- Closes the well of a gripper's synchronising gear, steadies the gear's pin and lets grease in from outside.
- All depths run from the housing's outer face.
- Well: 24 mm bore, widened to 25 mm for the first 5.5 mm. A circlip's inner face sits at 3 mm.
- Pin: 8 mm across, pressed into the well's floor; its free end lies at 29.2 mm. It must not be able to work its way out.
- Gear: its hub face lies at 39 mm and needs 0.2 mm of float. The hub has a 10 mm bore with a funnel 13 mm wide at the mouth.
- Load: up to 840 N sideways from the pin.
- Grease must pass the pin and reach the funnel. The inlet is closed by an M4 plug.
- The housing's hard coating narrows the well by 0.03 mm.
- 500 needed yearly; chips and coolant outside.

The pin ends deep in the well while the circlip sits near the face, so the cap becomes a plug 35.8 mm long. It is turned from 7075 and hard-anodised, which gives the gear's hub a hard face to run against. The fitting diameter and the pin's bore are cut in one chucking, so that the pin stands true.

The body is 23.9 mm across, which leaves 0.04 mm of play once its own coating has added 0.03 mm. A 24.8 mm rim lies in the widened mouth, 0.15 mm short of its step, so that the circlip can seat.

The pin enters a bore 9.6 mm deep. Below that the hole narrows to 7.8 mm, and this step shuts the pin in.

Grease enters by the M4 thread on the axis. It turns outward through a 2.5 mm cross-hole below the pin, then rises through a second hole 6.3 mm off the axis, which opens under the hub's funnel. The same thread takes a puller.

CAD program (FreeCAD, mm):

```python
"""Pinion cap."""

import FreeCAD as App
import Part
from FreeCAD import Vector
from math import radians, tan

DRILL_POINT = 118
CARBIDE_POINT = 140
LEAD_IN = 0.3
HARD_COAT = 0.03  # hard anodising: half grows outward, so a bore or slot closes by this much
BORE_Z = 52.5
REAM_STOCK, REAM_ROOM = 0.2, 1  # the drill before a reamer is so much smaller, and deeper
PINION_W = 13
PINION_FLOAT = 0.2
HUB_L = 7
PIN_D = 8
PIN_L = 40
PIN_IN = 10
PIN_PLAY = 0.03
PINION_Z = BORE_Z - PINION_W / 2
WELL_D = 24
WELL_TOP = PINION_Z + PINION_W + PINION_FLOAT
MOUTH_TOP = 5.5
CLIP_Z = 1.8
CLIP_T = 1.2
CAP_LOW, CAP_TOP = CLIP_Z + CLIP_T, PINION_Z - HUB_L - PINION_FLOAT
CAP_PLAY, CAP_RIM_D = 0.04 + 2 * HARD_COAT, 24.8
PIN_Z = WELL_TOP + PIN_IN - PIN_L
CAP_BORE_DEPTH = CAP_TOP - PIN_Z  # the ends of its two bores shut the pin in
CAP_RIM_TOP = MOUTH_TOP - 0.15  # end play that lets the circlip seat
# d, core, length, depth; length: to the tap's tip; core and depth: the tap drill's
CAP_THREAD = (4, 3.3, 7, 20)  # it also takes a puller
GREASE_WAY_D, GREASE_WAY_X, GREASE_WAY_Z = 2.5, 6.3, 22
UP = Vector(0, 0, 1)
DOWN = Vector(0, 0, -1)


def point_length(d, angle):
    """Length of a drill's cone."""
    return d / 2 * tan(radians(90 - angle / 2))


def revolved(outline):
    """Solid of revolution about Z from a closed outline in the XZ plane."""
    points = [Vector(x, 0, z) for x, z in outline]
    face = Part.Face(Part.makePolygon(points + points[:1]))
    return face.revolve(Vector(0, 0, 0), UP, 360)


def hole(shape, mouth, along, *steps, point, lead=0.0):
    """Cuts a stepped hole at the mouth. A step is (diameter, depth from the mouth)."""
    first = steps[0][0] / 2
    outline, start = [(0, 0)] + [(-first - lead, 0)] * bool(lead), lead
    for d, depth in steps:
        outline += [(-d / 2, start), (-d / 2, depth)]
        start = depth
    outline.append((0, start + point_length(steps[-1][0], point)))
    tool = revolved(outline)
    tool.Placement = App.Placement(mouth, App.Rotation(UP, along))
    return shape.cut(tool)


def tapped(shape, mouth, along, thread, point=DRILL_POINT):
    d, core, length, depth = thread
    return hole(shape, mouth, along, (d, length), (core, depth), point=point)


def reamed(shape, mouth, along, d, depth):
    return hole(shape, mouth, along, (d, depth), (round(d) - REAM_STOCK, depth + REAM_ROOM),
                point=CARBIDE_POINT, lead=LEAD_IN)


def grease_ways():
    """Drillings that take grease round the pin's end in the pinion cap: (mouth, direction, depth)."""
    outside = (WELL_D - CAP_PLAY) / 2 + 1  # starts clear of the round wall
    return [(Vector(outside, 0, GREASE_WAY_Z), Vector(-1, 0, 0), outside),
            (Vector(GREASE_WAY_X, 0, CAP_TOP), DOWN, CAP_TOP - GREASE_WAY_Z + 1)]


body, rim, lead = (WELL_D - CAP_PLAY) / 2, CAP_RIM_D / 2, 3 * LEAD_IN
cap = revolved([(0, CAP_LOW), (rim, CAP_LOW), (rim, CAP_RIM_TOP), (body, CAP_RIM_TOP), (body, CAP_TOP - lead),
                (body - lead, CAP_TOP), (0, CAP_TOP)])
cap = reamed(cap, Vector(0, 0, CAP_TOP), DOWN, PIN_D + PIN_PLAY, CAP_BORE_DEPTH)
cap = tapped(cap, Vector(0, 0, CAP_LOW), UP, CAP_THREAD, CARBIDE_POINT)
for mouth, along, depth in grease_ways():
    cap = hole(cap, mouth, along, (GREASE_WAY_D, depth), point=DRILL_POINT)

result = cap
Part.show(result)
```
